Needed: the moving tube of a pressure regulator in a water valve. A diaphragm carries it, its lower rim throttles the inlet water against rubber, and the water then rises through it.

Heights from the underside of the diaphragm's plate, with the regulator nearly shut:
- Plate: 0.8 mm thick, 8.8 mm hole. On it lies the diaphragm's inner bead, 8.6 mm bore and 1.9 mm high, to be squeezed 20%.
- Retainer above the bead: 8.0 mm bore from 2.3 to 5.1 mm. Its top is a stop and must stay clear.
- Guide: 7.0 mm bore, with a PTFE seal. Its top face, 8.6 to 11 mm in diameter, lies at -1.5 mm and must stop the tube after 0.5 mm.
- Main spring round the guide: 13.1 mm inside, 7.1 N.
- Rubber face at -17.9 mm; the tube lifts 1.5 mm from it.
- Flow 150 l/h, with up to 500 kPa across the rim.
- Overload 870 N downward.
- Water or glycol, -10 to 120 °C; 100,000 a year.

Water can leave the rim at √(2 × 500,000 / 1000) = 32 m/s, which would wear brass, so the tube is stainless steel. Grade 303 cuts freely. Skirt, collar and rim are turned in one chucking; the skirt, which rubs on the seal, and the press seat are then ground.

The skirt is 6.95 mm outside, 0.05 mm free in the guide, with a 5.8 mm bore. A flat rim would expose 11.5 mm² to the inlet: 5.8 N at 500 kPa, against a spring of 7.1 N. I dish the rim by 0.2 mm toward the bore and break its outer edge by only 0.02 mm, so that it throttles at the outside and little area is left to lift.

The collar is 12.5 mm across, wide enough to cover the guide's top face and small enough for the spring. Overload passes from the plate straight through it: 870 / 37 mm² = 24 MPa.

Above it a hub 8.6 mm in diameter and 2.3 mm high stops the retainer, which fixes the bead's squeeze. The 8.04 mm head grips the retainer and ends 0.2 mm below its top.

CAD program (CadQuery, mm):

```python
"""Hollow cone."""

import cadquery as cq

CEILING_Z = 6.5
CARRIER_Z = -23
TRAVEL = 1.5
WEB_Z = 0.7
WEB_T = 0.8
TUBE_D, TUBE_BORE, TUBE_HEAD_D, TUBE_HUB_D, TUBE_COLLAR_D, TUBE_COLLAR_T = 7, 5.8, 8, 8.6, 12.5, 1
RIM_BREAK, RIM_DISH = 0.02, 0.2  # dished, so that it throttles at its outer edge and the inlet pressure hardly lifts it
PLATE_T = 0.8
RECESS_H = 0.7
CARRIER_H = 5
FIRM_PRESS = 0.04
PLAY = 0.05
LEAD_IN = 0.3
PLATE_Z = WEB_Z - PLATE_T
TUBE_L, TUBE_TOP = PLATE_Z - CARRIER_Z - CARRIER_H, CEILING_Z - TRAVEL - PLATE_Z - 0.2
TUBE_HUB_H = PLATE_T + WEB_T + RECESS_H


def land(d, z0, z1, first=0, last=0):
    """Corners of a diameter from z0 up to z1 with its chamfers, which are negative in a bore."""
    r = d / 2
    return [(r - first, z0)] * bool(first) + [(r, z0 + abs(first)), (r, z1 - abs(last))] + [(r - last, z1)] * bool(last)


TUBE_SKIRT = [*land(TUBE_D - PLAY, -TUBE_L, -TUBE_COLLAR_T, RIM_BREAK), *land(TUBE_COLLAR_D, -TUBE_COLLAR_T, 0)]
TUBE_HEAD = [*land(TUBE_HUB_D, 0, TUBE_HUB_H), *land(TUBE_HEAD_D + FIRM_PRESS, TUBE_HUB_H, TUBE_TOP, last=LEAD_IN)]
TUBE_INSIDE = land(TUBE_BORE, RIM_DISH - TUBE_L, TUBE_TOP)
corners = TUBE_SKIRT + TUBE_HEAD + TUBE_INSIDE[::-1]

result = cq.Workplane("XZ").polyline(corners).close().revolve(360, (0, 0), (0, 1))
```
